A stack of these sheets, 90 mm long, forms the stator core of a servo motor with an eight-pole rotor, 56 mm across, turning at 3,000 rpm. It must stay gripped in a 115 mm aluminium frame bore from 20 to 103 °C; a 4 mm frame pin at 90° reaches in to 55.3 mm from the axis as a stop against turning. Twelve coils of 36 turns, in 1.4 mm wire, are wound in place by a needle that needs 2.7 mm between slot papers 0.25 mm thick. About 771,000 sheets are used a year.

Eight poles at 3,000 rpm reverse the field at 200 Hz. Eddy loss rises with thickness squared, so 0.5 mm sheet would double it against 0.35 mm; M270-35A is used. The quantity pays for a progressive die.

The outside is 115.18 mm. Of that 0.18 mm interference, the hot frame takes back about 0.11 mm, so the core stays tight. The bore of 57.2 mm leaves a 0.6 mm air gap.

Teeth are 8.5 mm wide. Each half slot has about 129 mm², and the 55 mm² of copper in one coil side fills 43 % of it. Slot openings of 3.2 mm leave the needle its 2.7 mm between papers. The yoke is at least 5.8 mm deep behind the slots, more than the half tooth width whose flux it carries.

A notch 4.1 mm wide takes the pin. Six round grooves keep the stack's weld seams below the outside diameter; they lie behind teeth, where the yoke is deepest.

The part in CadQuery (millimetres):

```python
"""Stator lamination."""

import math
import cadquery as cq

STATOR_FIT = 0.18
SLOTS = 12
STATOR_SHEET_T = 0.35
STATOR_D, STATOR_BORE = 115, 57.2
TOOTH_W, SLOT_IN, SLOT_OUT, SLOT_OPENING, SLOT_R = 8.5, 30, 50, 3.2, 0.5
NOTCH_W, NOTCH_H, WELD_GROOVES, WELD_GROOVE_R = 4.1, 2.2, 6, 1.5

HALF_SLOT = 180 / SLOTS


def slot_room():
    """The winding room of the slot that lies on the x axis."""
    a = math.radians(HALF_SLOT)
    corners = [
        (u * math.cos(a) + TOOTH_W / 2 * math.sin(a), TOOTH_W / 2 * math.cos(a) - u * math.sin(a))
        for u in (SLOT_IN, SLOT_OUT)
    ]
    apex = lambda u: (u / math.cos(a), 0)
    return (
        cq.Workplane("XY")
        .polyline([apex(SLOT_IN), *corners, apex(SLOT_OUT), *[(x, -y) for x, y in corners[::-1]]])
        .close()
        .extrude(STATOR_SHEET_T)
        .edges("|Z")
        .filter(lambda e: abs(e.Center().y) > 1)
        .fillet(SLOT_R)
    )


def slot_opening():
    return cq.Workplane("XY").center(STATOR_BORE / 2 + 1, 0).rect(6, SLOT_OPENING).extrude(STATOR_SHEET_T)


lamination = (
    cq.Workplane("XY")
    .circle((STATOR_D + STATOR_FIT) / 2)
    .circle(STATOR_BORE / 2)
    .extrude(STATOR_SHEET_T)
)

slot = slot_room().union(slot_opening())
for i in range(SLOTS):
    lamination = lamination.cut(slot.rotate((0, 0, 0), (0, 0, 1), HALF_SLOT + i * 360 / SLOTS))

weld_grooves = (
    cq.Workplane("XY")
    .polarArray(STATOR_D / 2, 0, 360, WELD_GROOVES)
    .circle(WELD_GROOVE_R)
    .extrude(STATOR_SHEET_T)
)
notch = (
    cq.Workplane("XY")
    .center(0, STATOR_D / 2)
    .rect(NOTCH_W, 2 * NOTCH_H)
    .extrude(STATOR_SHEET_T)
    .edges("|Z")
    .fillet(0.3)
)

result = lamination.cut(weld_grooves).cut(notch)
```
